- This plate closes the end of a steel arm and carries one side of an aluminium stage frame.
- Datum: the arm's axis, at the plate's face. The arm is a 120 mm square tube with 5 mm walls, welded to the plate's back. Its other end is welded shut too.
- The frame offers two horizontal 45 mm profiles, centred 114 mm above and below the axis. Their slots take M8 nuts that slide to any place.
- The profiles end 93.5 mm to one side of the axis.
- Load: 400 N downward, centred 890 mm to the side. Count on no other support, so the twist is 360 N·m.
- The frame must come off without cutting.
- Indoors, oil mist; painted after welding.
- Needed: 120 a year.

Twist governs here, so the screws should stand far from the axis. The slots fix them at 114 mm up and down. I put them 70 mm to each side, which gives a radius of 134 mm. Each of four M8 screws then carries 360 / (4 × 0.134) = 670 N from twist and 100 N from weight, at most 770 N, held by friction under the heads.

The plate is 180 by 274 mm. It covers both profiles to their outer edges and stops 3.5 mm short of their ends. All four heads lie outside the tube, where a key reaches them.

S235 welds to the tube, and at 9.53 mm the laser cuts outline and holes in one go. The screw holes are 9 mm, and the corners have an 8 mm radius. An 11 mm hole in the middle vents the tube, which would otherwise be sealed by its welds.

The part in build123d (millimetres):

```python
"""Outrigger plate."""

from build123d import *

T10 = 9.53
CLEAR = {3: 3.4, 4: 4.5, 5: 5.5, 6: 6.6, 8: 9, 10: 11, 12: 13.5, 16: 17.5, 20: 22}  # ISO 273
CENTRE = ((0, 0),)


def grid(xs, ys):
    return [(x, y) for x in xs for y in ys]


def pair(spacing, middle=0):
    return (middle - spacing / 2, middle + spacing / 2)


PROFILE = 45
STRUT_L = 183
OUTRIGGER_PLATE, OUTRIGGER_SCREWS = (180, 274), grid(pair(140), pair(STRUT_L + PROFILE))


def spots(points, plane=Plane.XY):
    return Locations(*[plane.location * Pos(x, y) for x, y in points])


def boss(diameter, z0, z1, points=CENTRE, plane=Plane.XY, mode=Mode.ADD):
    with spots(points, plane.offset((z0 + z1) / 2)):
        Cylinder(diameter / 2, z1 - z0, mode=mode)


def bore(diameter, z0, z1, points=CENTRE, plane=Plane.XY):
    boss(diameter, z0, z1, points, plane, Mode.SUBTRACT)


def holes(diameter, points, thickness):
    """Holes through a plate that lies on Z = 0; a thread is drawn at its major diameter."""
    bore(diameter, 0, thickness, points)


with BuildPart() as plate:
    with BuildSketch():
        RectangleRounded(*OUTRIGGER_PLATE, 8)
    extrude(amount=T10)
    holes(CLEAR[8], OUTRIGGER_SCREWS, T10)
    holes(CLEAR[10], CENTRE, T10)  # vents the welded tube

result = plate.part
```
